This part holds 96 liquid samples through one PCR run, read by fluorescence from above, and is then discarded. Heights are from the well tips.

- Wells: 8 × 12 at 9 mm pitch, 0.3 mL or more to the brim; reactions up to 100 µL.
- Block holes: 17° included taper, 6.0 mm diameter at height 11 mm. The flat block face lies at up to 12.34 mm and extends past the part.
- Film and lid pad: both 118 × 78 mm, centred on the grid, sealing each well at 20.2 to 21.2 mm. The pad is 2 mm proud of the lid.
- Cap plugs: 5.5 mm diameter.
- Nest: 127.76 × 85.48 mm.
- Loads: 2,000 g spin, wells supported; 300 N from the lid at 100 °C; 25 N grip on the long sides, height settable.
- Heat lag through the well wall: 1 s at most.
- Mass: 25 g at most.
- Autoclaved empty at 121 °C.
- Orientation must be obvious.
- Quantity: 2,000,000 a year.

Heat lag and the block's flat face shape this part. A 0.25 mm cone wall lags by about 0.25² / 0.1 = 0.6 s. The floor is thicker for standing on a bench, but 0.4 mm would lag by 0.4² / 0.1 = 1.6 s and miss the limit by 0.6 s. It is therefore 0.3 mm: that lags by 0.3² / 0.1 = 0.9 s and is still thicker than the cone. White medical polypropylene flows into such walls, bears the autoclave and reflects the signal. At two million a year it is injection moulded in one shot, drafted along the wells.

The skirt ends at 12.5 mm, just above the block, so the cones seat first. Rings 0.5 mm high put 96 separate seals at 20.7 mm. The rim round them reaches 22.5 mm, 0.2 mm short of the lid when the pad seats. A 5.4 mm bore grips the cap plugs by 0.1 mm.

The deck is 1 mm thick, with eight ribs 0.6 × 4 mm under it to resist the grip; a plain deck as stiff would exceed 25 g. Eight dimples sink the gate marks below the film. One cut corner shows orientation.

The part in CadQuery (millimetres):

```python
"""Plate."""

from math import cos, radians, sin, tan
import cadquery as cq

COLUMNS, ROWS, PITCH = 12, 8, 9
LENGTH, WIDTH = 124.6, 84.2      # at the skirt's lower edge
SKIRT_Z = 12.5                   # clears a flat block with the widest 0.2 mL holes, 6.4 at the mouth
DECK_Z, RIM_Z = 20.2, 22.5
WALL = 1                         # deck and skirt
UNDER_DECK_Z = DECK_Z - WALL
WALL_DRAFT = 3
CORNER_R = 1
INSIDE_R, ROOT_R = 0.8, 0.3
RIM_LAND, RIM_EDGE_R = 0.8, 0.2
CUT_CORNER = 3.6                 # keys the plate at A12
CROSS_RIBS, LONG_RIBS, RIB_PITCH = 5, 3, 2 * PITCH
RIB_WIDTH, RIB_HEIGHT, RIB_DRAFT = 0.6, 4, 0.5
WELL_HEIGHT = 20.7
SHOULDER_D, CONE_HEIGHT, CONE_ANGLE = 6, 11, 17
CONE_WALL, FLOOR = 0.25, 0.3     # thin for heat; thicker where it stands on the bench
NECK_DRAFT, BORE_DRAFT = 1, 0.5
NECK_FLARE = 0.3                 # leads the melt from the deck into the neck
BORE_D = 5.4                     # below the mouth
MOUTH_D, LEAD_IN = 6, 0.5
RING_D, RING_TOP_D = 7.5, 7      # the film seals on the ring's flat top
SCORE_LENGTH, SCORE_WIDTH = 76, 0.8
MARK_DEPTH, MARK_DRAFT = 0.3, 40
GATE_Y = 3 * PITCH
MID_GATE_X, MID_DIMPLE_D = PITCH, 2.5
END_GATE_X, END_DIMPLE_D = 57, 3.5  # the pair by row H mirrors that by row A for an even fill
GATE_PAD_D = 4.5                 # under each dimple, keeps the deck's full wall
MID_GATES, END_GATES = ([(i * x, j * GATE_Y) for i in (-1, 1) for j in (-1, 1)] for x in (MID_GATE_X, END_GATE_X))


def slope(angle):
    return tan(radians(angle))


def outline(z, inset, radius):
    """The frame's plan at height z, inset from its leaning outer face."""
    inset += (z - SKIRT_Z) * slope(WALL_DRAFT)
    x, y = LENGTH / 2 - inset, WIDTH / 2 - inset
    cut = CUT_CORNER - inset * (1 - slope(22.5))
    plan = (
        cq.Sketch()
        .polygon([(-x, -y), (x, -y), (x, y - cut), (x - cut, y), (-x, y), (-x, -y)])
        .vertices()
        .fillet(radius)
    )
    return cq.Workplane("XY", origin=(0, 0, z)).placeSketch(plan)


def on_ball(base, radius, angle):
    """Point on a ball that stands at height base, at an angle up from its lowest point."""
    return radius * sin(radians(angle)), base + radius * (1 - cos(radians(angle)))


def well():
    """One well, revolved: ball tip, thin cone, neck, and the collar that passes through the deck as the ring."""
    lean = CONE_ANGLE / 2
    tip_r = (SHOULDER_D / 2 - CONE_HEIGHT * slope(lean)) * cos(radians(lean)) / (1 - sin(radians(lean)))
    floor_r = tip_r - CONE_WALL + (FLOOR - CONE_WALL) * sin(radians(lean)) / (1 - sin(radians(lean)))
    root_x = SHOULDER_D / 2 + (UNDER_DECK_Z - CONE_HEIGHT) * slope(NECK_DRAFT)
    throat = (BORE_D / 2, WELL_HEIGHT - LEAD_IN)
    sweep = 90 - lean
    floor_end = on_ball(FLOOR, floor_r, sweep)

    # The knee is where the cone's inner face meets the bore
    knee_z = (throat[0] - floor_end[0] + floor_end[1] * slope(lean) - throat[1] * slope(BORE_DRAFT)) / (
        slope(lean) - slope(BORE_DRAFT)
    )
    knee = (throat[0] + (knee_z - throat[1]) * slope(BORE_DRAFT), knee_z)

    return (
        cq.Workplane("XZ")
        .moveTo(0, 0)
        .threePointArc(on_ball(0, tip_r, sweep / 2), on_ball(0, tip_r, sweep))
        .lineTo(SHOULDER_D / 2, CONE_HEIGHT)
        .lineTo(root_x - NECK_FLARE * sin(radians(NECK_DRAFT)), UNDER_DECK_Z - NECK_FLARE * cos(radians(NECK_DRAFT)))
        .lineTo(root_x + NECK_FLARE, UNDER_DECK_Z)
        .lineTo(RING_D / 2, UNDER_DECK_Z)
        .lineTo(RING_D / 2, DECK_Z)
        .lineTo(RING_TOP_D / 2, WELL_HEIGHT)
        .lineTo(MOUTH_D / 2, WELL_HEIGHT)
        .lineTo(*throat)
        .lineTo(*knee)
        .lineTo(*floor_end)
        .threePointArc(on_ball(FLOOR, floor_r, sweep / 2), (0, FLOOR))
        .close()
        .revolve(360, (0, 0, 0), (0, 1, 0))
    )


one_well = well().val()

# Frame, hollowed from below for the skirt and from above for the rim
plate = outline(SKIRT_Z, 0, CORNER_R).extrude(RIM_Z - SKIRT_Z, taper=WALL_DRAFT)
plate = plate.cut(outline(SKIRT_Z, WALL, INSIDE_R).extrude(UNDER_DECK_Z - SKIRT_Z, taper=WALL_DRAFT))
plate = plate.cut(
    outline(RIM_Z, RIM_LAND, INSIDE_R)
    .extrude(RIM_Z - DECK_Z, taper=WALL_DRAFT)
    .mirror("XY", (0, 0, RIM_Z))
)

# Ribs, then the roots and the rim rounded
under_deck = cq.Plane(origin=(0, 0, UNDER_DECK_Z), xDir=(-1, 0, 0), normal=(0, 0, -1))
plate = plate.union(
    cq.Workplane(under_deck)
    .rarray(RIB_PITCH, 1, CROSS_RIBS, 1)
    .rect(RIB_WIDTH, WIDTH - 2 * WALL)
    .extrude(RIB_HEIGHT, taper=RIB_DRAFT)
)
plate = plate.union(
    cq.Workplane(under_deck)
    .rarray(1, RIB_PITCH, 1, LONG_RIBS)
    .rect(LENGTH - 2 * WALL, RIB_WIDTH)
    .extrude(RIB_HEIGHT, taper=RIB_DRAFT)
)
for z in (UNDER_DECK_Z, DECK_Z):
    plate = plate.edges().filter(lambda e: abs(e.Center().z - z) < 0.01).fillet(ROOT_R)
plate = plate.edges(">Z").fillet(RIM_EDGE_R)

# Gate pads below the deck; score lines and gate dimples in its top
plate = plate.union(
    cq.Workplane(under_deck)
    .pushPoints(MID_GATES + END_GATES)
    .circle(GATE_PAD_D / 2)
    .extrude(MARK_DEPTH, taper=MARK_DRAFT)
)
into_deck = cq.Plane(origin=(0, 0, DECK_Z), xDir=(-1, 0, 0), normal=(0, 0, -1))
plate = plate.cut(
    cq.Workplane(into_deck)
    .rarray(PITCH, 1, COLUMNS - 1, 1)
    .slot2D(SCORE_LENGTH, SCORE_WIDTH, 90)
    .extrude(MARK_DEPTH, taper=MARK_DRAFT)
)
for gates, dimple_d in ((MID_GATES, MID_DIMPLE_D), (END_GATES, END_DIMPLE_D)):
    plate = plate.cut(
        cq.Workplane(into_deck)
        .pushPoints(gates)
        .circle(dimple_d / 2)
        .extrude(MARK_DEPTH, taper=MARK_DRAFT)
    )

# Wells
plate = plate.cut(
    cq.Workplane(into_deck)
    .rarray(PITCH, PITCH, COLUMNS, ROWS)
    .circle(RING_D / 2)
    .extrude(WALL)
)
plate = plate.union(
    cq.Workplane("XY")
    .rarray(PITCH, PITCH, COLUMNS, ROWS)
    .eachpoint(lambda loc: one_well.moved(loc))
)

result = plate
```
